The cutting disc of a robotic mower needs a hub on its motor spindle. It turns at 2,850 rpm with a peak torque of 0.45 Nm, in wet grass and grit, and the disc has to run true.

Heights count upward from the disc's upper face. The spindle is 10 mm in diameter from −3.5 up to a 12 mm shoulder at +13. It carries a 3 × 3 × 12 key from −1.5 to +10.5 that stands 1.2 mm proud. An M4 screw with a 12 mm washer closes the lower end. The plastic disc is 3 mm thick and flat out to 30 mm radius. It has a 20.2 mm centre hole and three 4.5 mm holes on a 34 mm circle, for M4 × 10 screws from below. Fixed screw heads of the motor hang down to +12.8 on a 38 mm circle; nothing that turns may touch them. 10,000 a year.

The torque is small: 0.45 Nm at 5 mm radius is 90 N on the key, and over 12 × 1.2 mm that is 6 MPa. What matters is running true, so the bore is reamed to the 10 mm spindle over its full 17 mm, and the hub is clamped against the shoulder.

The barrel is 20 mm across. It leaves more than 3 mm outside the keyway, which is cut 1.4 mm deep to clear the key, and reaches 4 mm below the seat to centre the disc. Three screws then only hold it and pass the torque.

The flange is 46 mm wide and 4 mm thick. Bosses on its upper side lengthen the M4 threads and end at +9, 3.8 mm under the motor's fixed screw heads.

Die-cast A380 needs no coating here and comes nearly finished from the tool. Bore, threads and keyway are cut afterwards, since a drafted bore would let the disc wobble.

The part in CadQuery (millimetres):

```python
"""Blade hub. The disc's upper face, from which the heights are counted, lies at z = 61 here; z points up."""

import math
import cadquery as cq


def tan(degrees):
    return math.tan(math.radians(degrees))


def polar(radius, degrees):
    return radius * math.cos(math.radians(degrees)), radius * math.sin(math.radians(degrees))


def circle_of(count, radius, first=0):
    return [polar(radius, first + 360 * k / count) for k in range(count)]


HUB_D = 20
HUB_FLANGE_T = 4
HUB_BOSS_T = 9
DISC_SEAT = 61
DISC_SCREWS, BLADE_HUB_Z, BLADE_HUB_FLANGE, SPINDLE_D, KEY = circle_of(3, 17, 60), (57, 74), 46, 10, (3, 12, 59.5)
KEYWAY_TO = SPINDLE_D / 2 + 1.4  # DIN 6885 for a 3 x 3 key


def hub_casting(low, high, face, way, flange_d, bosses):
    """A die-cast hub: barrel, flange with its face at that height, and a boss behind each screw; way points from the face into the flange."""
    mid = face + way * HUB_FLANGE_T / 2
    barrel = (
        cq.Workplane("XZ")
        .polyline([
            (0, low),
            (HUB_D / 2 - (mid - low) * tan(1), low),
            (HUB_D / 2, mid),
            (HUB_D / 2 - (high - mid) * tan(1), high),
            (0, high),
        ])
        .close()
        .revolve(360, (0, 0, 0), (0, 1, 0))
    )
    half = HUB_FLANGE_T / 2
    rim = flange_d / 2 - half * tan(2)
    flange = (
        cq.Workplane("XZ")
        .polyline([(0, mid - half), (rim, mid - half), (flange_d / 2, mid), (rim, mid + half), (0, mid + half)])
        .close()
        .revolve(360, (0, 0, 0), (0, 1, 0))
    )
    casting = barrel.union(flange)

    boss_h = HUB_BOSS_T - half
    for x, y in bosses:
        boss = cq.Solid.makeCone(
            5 + boss_h * tan(3), 5, boss_h, cq.Vector(x, y, mid), cq.Vector(0, 0, way)
        )
        casting = casting.union(cq.Workplane(obj=boss))

    # flat for the gate
    gate = (
        cq.Workplane("XY", origin=(flange_d / 2 - 0.8, 0, low))
        .box(flange_d / 2 + 0.8, 20, high - low, centered=(False, True, False))
    )
    return casting.cut(gate)


def blade_hub_casting():
    return hub_casting(*BLADE_HUB_Z, DISC_SEAT, 1, BLADE_HUB_FLANGE, DISC_SCREWS)


low, high = BLADE_HUB_Z
bore = cq.Workplane("XY", origin=(0, 0, low)).circle(SPINDLE_D / 2).extrude(high - low)
keyway = cq.Workplane("XY", origin=(0, 0, low)).box(KEYWAY_TO, KEY[0], high - low, centered=(False, True, False))
screws = (
    cq.Workplane("XY", origin=(0, 0, DISC_SEAT))
    .pushPoints(DISC_SCREWS)
    .circle(2)
    .extrude(high - DISC_SEAT)
)  # tapped M4

result = blade_hub_casting().cut(bore.union(keyway)).cut(screws)
```
